Power and radio gear in a survey boat needs a carrier that lifts straight up out of its box. 10 a year.

Datum: midway between the front ledge screws, on the ledges; x aft, y starboard.

- Ledges: M4 at x = 0 and 100, y = ±123; walls at y = ±136.5.
- Circuit board: M3 at x = 17 and 97, y = -78 and 22.
- Its cover: inside x = -4 to 106, y = -103 to 43; M4 pillars at (37, -94) and (67, 35). Leads enter from below, at front, port and starboard.
- Two motor controllers hang below: M3 at x = 50, y = -86, -38, -27 and 21.
- Taped on top: receiver 45 x 25 mm at (53, 61), diplexer 30 x 28 mm at (45, 90).
- Charging socket: 8 mm, at (85, 105).
- A stop button's body, 15 mm across, reaches forward above the ledges to x = 106 at y = 70.
- Free room: x = -26 to 121.
- Under 0.5 kg of gear; bumps of three times weight.

Live contacts on the board's underside, and controllers bolted below, call for an insulating plate. I rout it from 4 mm ABS with a 3 mm cutter, which gives all the holes and slots in one flat part. It must not be laser cut: ABS melts and catches fire under the beam, and its fumes are poisonous. The load is at most 15 N, so stiffness in the hand matters more than strength.

The tray is 135 x 262 mm, from x = -16 to 119. It stays 5.5 mm clear of each wall.

Three slots, 11 mm wide, let the leads rise under the cover: one along the front for the controllers, one to port and one to starboard. All open inside the cover, so these leads carry no drips in over an edge. They lie beside the board and miss the pillars.

The stop button's body would block the way up. A notch 20 mm deep and 24 mm wide in the aft edge lets the tray pass it, with 4.5 mm to spare on each side.

Holes are 4.5 mm for M4, 3.4 mm for M3, and 8.2 mm for the socket.

CAD program (OpenSCAD, mm):

```openscad
// Gear tray. Carries the board to port, the controllers under it, and the radio to starboard.
//
// x runs aft from the boat's bow plate, so the brief's x = 0 lies at x = 685 here; y and z start from the brief's datum.

$fn = 96;

CLEARANCE = [[3, 3.4], [4, 4.5], [5, 5.5], [6, 6.6]];
BOX_X = 555;
STOP_AT = [70, 44];
TRAY_T = 4;
TRAY_W = 262;
TRAY_SCREW_Y = 123;
GEAR_TRAY_SCREWS = [130, 230];
GEAR_TRAY_X = [669, 804];
STOP_NOTCH = [20, 24];  // depth and width
ESC_TABS = 24;
ESC_PLACES = [[735, -62], [735, -3]];
CHARGE_AT = [770, 105];
BOARD_AT = [742, -28];
PILLARS = [[722, -94], [752, 35]];
LEAD_SLOT_W = 11;  // leads rise through three slots beside the board, under its cover
PORT_SLOT_X = [743, 788];
PORT_SLOT_Y = -95;
FORE_SLOT_X = 688;
FORE_SLOT_Y = [-80, 17];
STARBOARD_SLOT_X = [711, 740];
STARBOARD_SLOT_Y = 35;
BOARD_HOLES = [for (x = [-40, 40], y = [-50, 50]) [x, y]];
eps = 0.01;

function tray_screws(places) =
    [for (x = places, side = [-1, 1]) [BOX_X + x, side * TRAY_SCREW_Y]];

ESC_SCREWS = [for (p = ESC_PLACES, side = [-1, 1]) p + [0, side * ESC_TABS]];
BOARD_SCREWS = [for (p = BOARD_HOLES) BOARD_AT + p];

module rounded_rectangle(size, r) {
    offset(r = r)
        square([size[0] - 2 * r, size[1] - 2 * r], center = true);
}

module holes(places, d) {
    for (p = places)
        translate(p) circle(d = d);
}

// length is overall, along x
module slot(length, width) {
    hull()
        for (side = [-1, 1])
            translate([side * (length - width) / 2, 0]) circle(d = width);
}

module tray_outline() {
    translate([(GEAR_TRAY_X[0] + GEAR_TRAY_X[1]) / 2, 0])
        rounded_rectangle([GEAR_TRAY_X[1] - GEAR_TRAY_X[0], TRAY_W], 6);
}

module tray_cuts() {
    holes(concat(tray_screws(GEAR_TRAY_SCREWS), PILLARS), lookup(4, CLEARANCE));
    holes(concat(ESC_SCREWS, BOARD_SCREWS), lookup(3, CLEARANCE));
    translate(CHARGE_AT) circle(r = 4.1);

    for (s = [[PORT_SLOT_X, PORT_SLOT_Y], [STARBOARD_SLOT_X, STARBOARD_SLOT_Y]])
        translate([(s[0][0] + s[0][1]) / 2, s[1]])
            slot(s[0][1] - s[0][0], LEAD_SLOT_W);
    translate([FORE_SLOT_X, (FORE_SLOT_Y[0] + FORE_SLOT_Y[1]) / 2])
        rotate(90)
            slot(FORE_SLOT_Y[1] - FORE_SLOT_Y[0], LEAD_SLOT_W);

    translate([GEAR_TRAY_X[1], STOP_AT[0]])
        rounded_rectangle([2 * STOP_NOTCH[0], STOP_NOTCH[1]], 4);
}

difference() {
    linear_extrude(TRAY_T) tray_outline();
    translate([0, 0, -eps])
        linear_extrude(TRAY_T + 2 * eps) tray_cuts();
}
```
